This part turns the limb of a robot: its front is an ISO 9409-1-31.5-4-M5 face, and from behind it is driven by three planet pins, 6.016 across, on a 30 mm circle. Measured back from the front face, it runs in a housing opening of 40.5 from 1.5 to 2.5 and of 44 up to 3.7, carries a bearing ring of 40 bore and 5 width from 4 and behind it a clamp sleeve of 40.1 bore and nominally 7.04 length, which comes in lengths 0.03 apart, holds a 13 x 5 motor shaft bearing on its axis from 10.5, and meets a planet cage at 16 that is fixed with three M3 screws on 33, midway between the pins. Peak load is 37 N m with 500 N sideways; there is grease behind it and a dry room in front, and yearly need is 1,500.

Limb, bearing and planets all meet in this piece, so it is turned from one bar of 7075-T6, then milled, drilled and anodised.

- A shoulder 43.5 across and 1.3 thick stops the bearing ring. The journal is 39.99, so the slim ring slides on and keeps its play.
- Ring and sleeve add up to 12.04 on a journal 12 long. The cage therefore clamps them by 0.04 when it is screwed down. Ring width and journal length can vary by as much, so the sleeve is picked to suit each pair.
- The middle stays solid for 5.8 between the front recess and the shaft bearing's pocket, which closes the gear off from the front.
- That pocket is 12.985, a press fit, with a relief of 11 at its bottom so that the inner ring runs free.
- The pin holes are 4.6 deep and 5.99 across, for a press fit. At peak each pin carries 37/(3 × 0.015) = 822 N. The holes are reamed with the cage screwed on, so both ends line up.

CAD program (build123d, mm):

```python
"""Output flange."""

from math import cos, radians, sin
from build123d import *

def polar(radius, angle):
    return radius * cos(radians(angle)), radius * sin(radians(angle))


def circle_of(diameter, count, start=0):
    return [polar(diameter / 2, start + 360 * i / count) for i in range(count)]


def height(steps, count=None):
    """Turned faces are lists of (diameter, length), from the bottom up: the height of the first so many."""
    return sum(length for _, length in steps[:count])


PITCH = {2: 0.4, 2.5: 0.45, 3: 0.5, 4: 0.7, 5: 0.8}
CORE = {size: round(size - pitch, 2) for size, pitch in PITCH.items()}
EDGE = 0.2
REAM_ROOM = 0.5
LEAD_IN = (0.4, 0.7)  # 30 degrees, where pieces meet unseen
CLOSE_PLAY = 0.02
G6 = 0.01
N7 = -0.015
MODULE = 0.5
SUN_TEETH, PLANET_TEETH, PLANETS = 20, 40, 3
PIN_CIRCLE = MODULE * (SUN_TEETH + PLANET_TEETH)
PIN_HOLES = circle_of(PIN_CIRCLE, PLANETS)
PIN_D = 6
PIN_HOLE_DEPTH = 4.6
PIN_SEAT_D = PIN_D - 0.01
OUTPUT_BEARING = (40, 51, 5)
FRONT_BEARING = (6, 13, 5)
OUTPUT_JOURNAL_D = OUTPUT_BEARING[0] - G6  # g6, in an H7 housing: the slim rings slide on and are clamped from the side, so the rollers keep their play
TOOL_RIM_D = 40
SHOULDER_D = 43.5
TOOL_CIRCLE, TOOL_THREAD, TOOL_PIN_D, TOOL_PIN_DEPTH = 31.5, 7.5, 5, 6
TOOL_HOLES, TOOL_PIN = circle_of(TOOL_CIRCLE, 4, 45), polar(TOOL_CIRCLE / 2, 90)
OUTPUT_OUT = [(TOOL_RIM_D - CLOSE_PLAY, 2.7), (SHOULDER_D, 1.3), (OUTPUT_JOURNAL_D, 12)]
OUTPUT_IN = [(20, 4), (0, 5.8), (11, 0.7), (FRONT_BEARING[1] + N7, 5.5)]
CAGE_HOLES = circle_of(33, PLANETS, 60)
CAGE_THREAD = 6.4
Z_GEAR = height(OUTPUT_OUT)


def stairs(steps, inside=False, leads=()):
    """The (radius, z) outline of a turned face from the bottom up, its outer corners chamfered; leads numbers the faces that have a lead-in."""
    side, points, z = -1 if inside else 1, [], 0
    for i, (d, length) in enumerate(steps):
        for other, at, way in ((i - 1, z, 1), (i + 1, z + length, -1)):
            proud = other in (-1, len(steps)) or side * (d - steps[other][0]) > 4 * EDGE
            across, along = LEAD_IN if max(i, other) in leads else (EDGE, EDGE)
            points += [(d / 2 - side * across, at), (d / 2, at + way * along)][::way] if d and proud and length > 2 * EDGE else [(d / 2, at)]
        z += length
    return points


def half_section(outside, inside=None, leads=(), bore_leads=()):
    with BuildSketch(Plane.XZ) as section:
        Polygon(*stairs(outside, False, leads), *stairs(inside or [(0, height(outside))], True, bore_leads)[::-1], align=None)
    return section.sketch


def at(places, z):
    return [Pos(x, y, z) for x, y in places]


def under(places, z):
    return [Pos(x, y, z) * Rot(180, 0, 0) for x, y in places]


def drilled_depth(size, thread):
    return thread + 2 * PITCH[size]


def tapped_hole(size, thread):
    Hole(size / 2, thread)
    Hole(CORE[size] / 2, drilled_depth(size, thread))


def reamed_hole(d, depth):
    Hole(d / 2, depth)
    Hole(round(d) / 2 - 0.1, depth + REAM_ROOM)


with BuildPart() as flange:
    revolve(half_section(OUTPUT_OUT, OUTPUT_IN), Axis.Z)
    with Locations(under(TOOL_HOLES, 0)):
        tapped_hole(5, TOOL_THREAD)
    with Locations(under([TOOL_PIN], 0)):
        reamed_hole(TOOL_PIN_D, TOOL_PIN_DEPTH)
    with Locations(at(PIN_HOLES, Z_GEAR)):
        reamed_hole(PIN_SEAT_D, PIN_HOLE_DEPTH)
    with Locations(at(CAGE_HOLES, Z_GEAR)):
        tapped_hole(3, CAGE_THREAD)

result = flange.part
```
